This is the plug-in root of a robot torch's exchangeable neck. It passes 350 A, shielding gas and a Ø4.5 wire liner. X = 0 is the front face of the brass holder; plus is forward.

- Holder: slit clamping bore Ø16 from X = −19.5 to 0, then Ø14 back to −26. An O-ring 11.5 × 1.5 seals in the Ø14 part.
- The neck stops at X = −29.3 on a shaft's end, trapping the liner's collar, Ø11 × 2 mm, with two flats 5.5 mm apart that let the gas by. A clocking shim behind the holder, 0.1 to 0.6 mm thick and drawn at 0.3, shifts this stop between −29.1 and −29.6.
- A screw with a 90° cone point enters from +Y at X = −13 and must clock the neck.
- Copper tube Ø12, bore 7, starts at X = −11 and is joined to this part.
- Steel tube, bore 15.4, starts at X = 6. It must stay insulated by a 0.5 mm sleeve, yet be supported from inside.

Worst load: 100 N sideways, 291 mm ahead of X = 0. Make 300 a year.

Current, a soldered joint and a close clamping fit all point to brass, turned from bar.

The clamped length is Ø15.96 in the 16 mm bore. Behind it a thinner nose, Ø13.9, carries the O-ring, so the ring passes the slit part of the holder without touching its edges. A groove 2 mm wide with an 11.6 mm root squeezes the 1.5 mm cord by 20%.

The rear face is recessed 2.2 mm deep at Ø11.2 for the liner's collar. The bore is then 7 mm, and opens to 12.1 mm from X = −11 for the copper tube.

Ahead of the holder the root is Ø14 and runs to X = 40, 34 mm inside the steel tube, to take over its bending. With the copper tube soldered in, its first section sees 28.8 N·m / 253 mm³ = 114 N/mm², below drawn brass's yield.

For clocking I mill a short 90° vee 1.5 mm deep, where the wall is still thick.

The part in build123d (millimetres):

```python
"""Neck spigot."""

from collections import namedtuple
from math import hypot
from build123d import *

EDGE = 0.5  # lead-in and edge chamfer
Round = namedtuple("Round", "outside inside grooves threads", defaults=((), ()))
Arc = namedtuple("Arc", "radius")
Groove = namedtuple("Groove", "x width root top")
GAS_BORE = 7
PORT_L = 12
SPIGOT_BORE, SPIGOT_D, SPIGOT_L = 16, 15.96, 19
NOSE_D = 13.9
NOSE_GROOVE_D = 11.6
NOSE_GROOVE_W = 2
SPIGOT_SEAL = 22.5
COUPLING_L = 41
CLOCK_SHIM = 0.3
NECK_SPIGOT_REAR, NECK_SHOULDER = PORT_L - CLOCK_SHIM - COUPLING_L, 3
ROOT_D, ROOT_END, ROOT_BORE, INNER_TUBE_X = 14, 40, 12.1, -11  # the spigot reaches into the outer tube and takes over its bending
INDEX_X, INDEX_ROOT, INDEX_RUN = -13, 6.5, 1.4  # a cone-point screw in a short vee clocks the neck; backed off two turns, it lets the neck be set anywhere
LINER_COLLAR_D = 11
LINER_COLLAR_T = 2
LINER_SEAT_X, LINER_SEAT_D = NECK_SPIGOT_REAR + LINER_COLLAR_T + 0.2, LINER_COLLAR_D + 0.2
NECK_SPIGOT = Round(
    [(NECK_SPIGOT_REAR, NOSE_D, EDGE), (-SPIGOT_L, NOSE_D), (-SPIGOT_L, SPIGOT_D, EDGE), (NECK_SHOULDER, SPIGOT_D, 0.2), (NECK_SHOULDER, ROOT_D), (ROOT_END, ROOT_D, 0.3)],
    [(NECK_SPIGOT_REAR, LINER_SEAT_D), (LINER_SEAT_X, LINER_SEAT_D), (LINER_SEAT_X, GAS_BORE, 1), (INNER_TUBE_X, GAS_BORE), (INNER_TUBE_X, ROOT_BORE), (ROOT_END, ROOT_BORE, 0.3)],
    [Groove(-SPIGOT_SEAL - NOSE_GROOVE_W / 2, NOSE_GROOVE_W, NOSE_GROOVE_D, NOSE_D)])


def outline(corners, inside=False):
    """One side of a turned body as points (x, diameter, radius of the arc that ends there), with its chamfers."""
    points = [c for c in corners if not isinstance(c, Arc)]
    arcs = {b: a.radius for a, b in zip(corners, corners[1:]) if isinstance(a, Arc)}
    face = 2 if inside else -2
    near = [(points[0][0], points[0][1] + face), *points, (points[-1][0], points[-1][1] + face)]
    line = []
    for before, point, after in zip(near, points, near[2:]):
        x, d, *leg = point
        if not leg:
            line.append((x, d, arcs.get(point, 0)))
        for other in (before, after) if leg else ():
            share = leg[0] / hypot(other[0] - x, (other[1] - d) / 2)
            line.append((x + (other[0] - x) * share, d + (other[1] - d) * share, 0))
    return line


def half_section(body):
    """The sketch that is revolved about X: outside, bore and grooves."""
    outer = outline(body.outside)
    inner = outline(body.inside, True) if body.inside else [(outer[0][0], 0, 0), (outer[-1][0], 0, 0)]
    with BuildSketch() as sketch:
        with BuildLine():
            for side in (outer, inner):
                for (x0, d0, _), (x1, d1, radius) in zip(side, side[1:]):
                    RadiusArc((x0, d0 / 2), (x1, d1 / 2), radius) if radius else Line((x0, d0 / 2), (x1, d1 / 2))
            for end in (0, -1):
                Line((outer[end][0], outer[end][1] / 2), (inner[end][0], inner[end][1] / 2))
        make_face()
        for groove in body.grooves:
            with Locations((groove.x + groove.width / 2, (groove.root + groove.top) / 4)):
                Rectangle(groove.width, abs(groove.top - groove.root) / 2, mode=Mode.SUBTRACT)
    return sketch.sketch


def vee(place, length, depth):
    """A 90 degree groove with round ends: its root runs along the place's X, and it opens toward its Z."""
    with BuildPart() as groove:
        with BuildSketch(Plane.YZ):
            Polygon((0, 0), (depth, depth), (-depth, depth), align=None)
        extrude(amount=length)
        for x, turn in ((0, 1), (length, -1)):
            with BuildSketch(Plane.YZ.offset(x)):
                Polygon((0, 0), (depth, depth), (0, depth), align=None)
            revolve(axis=Axis((x, 0, 0), Z * turn), revolution_arc=180)
    return place * groove.part


X, Y, Z = Vector(1, 0, 0), Vector(0, 1, 0), Vector(0, 0, 1)

with BuildPart() as part:
    revolve(half_section(NECK_SPIGOT), Axis.X)
    add(vee(Plane((INDEX_X - INDEX_RUN / 2, INDEX_ROOT, 0), x_dir=X, z_dir=Y).location, INDEX_RUN, SPIGOT_BORE / 2 - INDEX_ROOT), mode=Mode.SUBTRACT)

result = part.part
```
